A quadcopter's arm carries one motor and takes landing loads from the braces beneath it. Distances run outward from the aircraft's centre, along the arm's centreline.

- Root: clamped in an 8 mm gap between two decks by M3 bolts at 42 and 56 mm. The nose bears in a round seat of 10.05 mm radius centred at 24 mm.
- Braces: M3 screws at 160 and 169 mm, 11.5 mm to each side; the braces lie against the underside.
- Motor: axis at 271 mm, on the top face. Four M4 screws come from below on a 30 mm circle, at 45° to the arm. A 9 mm washer and a bolt head project below the motor's centre.
- A 13 mm wide wire sleeve lies on top from 82 to 245 mm.
- Loads: 24.5 N up at the motor; 185 N up at one brace joint in a hard landing.
- Low mass matters. 800 a year.

The 8 mm gap sets the thickness, so strength has to come from width and alloy. I mill the arm from 8 mm aluminium 7075-T6 plate. It is 20 mm wide at the root, where the round nose fills its seat, and 16 mm beyond.

Under the wire sleeve I cut two grooves, 8 mm wide and 6 mm deep. They remove about 18 g and leave 4 mm walls on a 2 mm floor. That section has a modulus of 100 mm³. The landing load gives 185 N x 80 mm / 100 mm³ = 148 MPa there, and motor thrust gives 46 MPa, both far below yield. The grooves stop short of the brace screws, where the arm stays solid and widens into lugs 33 mm across.

At the tip, a 29 mm disc carries four lobes of 7 mm radius for the motor screws, which is lighter than a full disc out to the screws. An 11 mm hole clears the washer and bolt head. The grooves and all the holes are open to the top face.

The part in OpenSCAD (millimetres):

```openscad
// Arm.

$fn = 96;

ARM_LENGTH = 271;
SIDES = [1, -1];
M3_CLEAR = 3.2;
M4_CLEAR = 4.3;
ARM_T = 8;
ARM_W = 16;
ROOT_W = 20;
ROOT_R = 24;
ARM_BOLTS_R = [42, 56];
ARM_GROOVES_R = [[84, 152], [177, 243]];  // lightening under the sleeve
ARM_GROOVE_W = 8;
ARM_GROOVE_DEPTH = 6;
EAR_R = 63;
LUG_BOLTS_R = [160, 169];
LUG_V = 11.5;
LUG_EDGE = 5;
MOTOR_PCD = 30;  // motor foot: four M4 on a 30 mm circle
LOBE_R = 7;
PAD_R = 14.5;
PAD_HOLE = 11;
FOOT_FILLET = 3;
SLEEVE_R = [82, 245];
eps = 0.01;

lug_from = LUG_BOLTS_R[0] - LUG_EDGE;
lug_to = LUG_BOLTS_R[1] + LUG_EDGE;
lug = LUG_V + LUG_EDGE;

// x, y, corner radius
edge = [
    [ROOT_R, ROOT_W / 2, 0],
    [EAR_R + 3, ROOT_W / 2, 30],
    [SLEEVE_R[0], ARM_W / 2, 30],
    [lug_from - 3, ARM_W / 2, 3],
    [lug_from, lug, 4.5],
    [lug_to, lug, 4.5],
    [lug_to + 3, ARM_W / 2, 3],
    [ARM_LENGTH, ARM_W / 2, 0]
];

function unit(v) = v / norm(v);

// Points of the arc that rounds corner p between its neighbours a and b.
function corner(a, p, b, r, steps = 24) =
    r == 0 ? [p] :
    let (
        u = unit(a - p),
        v = unit(b - p),
        half = acos(u * v) / 2,
        c = p + unit(u + v) * r / sin(half),
        from = p + u * r / tan(half) - c,
        start = atan2(from[1], from[0]),
        turn = sign(u[1] * v[0] - u[0] * v[1]) * (180 - 2 * half)
    )
    [for (i = [0 : steps])
        c + r * [cos(start + turn * i / steps), sin(start + turn * i / steps)]];

// A face through (x, y, corner radius).
module outline(corners) {
    n = len(corners);
    xy = [for (c = corners) [c[0], c[1]]];
    polygon([
        for (i = [0 : n - 1])
            each corner(xy[(i + n - 1) % n], xy[i], xy[(i + 1) % n], corners[i][2])
    ]);
}

module at_motor_bolts() {
    for (k = [0 : 3])
        rotate(45 + 90 * k)
            translate([MOTOR_PCD / 2, 0])
                children();
}

module motor_foot() {
    offset(r = -FOOT_FILLET) offset(r = FOOT_FILLET) {
        circle(PAD_R);
        at_motor_bolts() circle(LOBE_R);
        translate([-2 * PAD_R, -ARM_W / 2]) square([2 * PAD_R, ARM_W]);
    }
}

module plan() {
    difference() {
        union() {
            outline(concat(edge,
                [for (i = [len(edge) - 1 : -1 : 0]) [edge[i][0], -edge[i][1], edge[i][2]]]));
            translate([ROOT_R, 0]) circle(ROOT_W / 2);
            translate([ARM_LENGTH, 0]) motor_foot();
        }
        translate([ARM_LENGTH, 0]) {
            circle(PAD_HOLE / 2);
            at_motor_bolts() circle(M4_CLEAR / 2);
        }
        for (r = ARM_BOLTS_R)
            translate([r, 0]) circle(M3_CLEAR / 2);
        for (r = LUG_BOLTS_R, side = SIDES)
            translate([r, side * LUG_V]) circle(M3_CLEAR / 2);
    }
}

module groove(start, end) {
    translate([0, 0, ARM_T - ARM_GROOVE_DEPTH])
        linear_extrude(ARM_GROOVE_DEPTH + eps)
            hull()
                for (x = [start + ARM_GROOVE_W / 2, end - ARM_GROOVE_W / 2])
                    translate([x, 0]) circle(ARM_GROOVE_W / 2);
}

module arm() {
    difference() {
        linear_extrude(ARM_T) plan();
        for (g = ARM_GROOVES_R)
            groove(g[0], g[1]);
    }
}

arm();
```
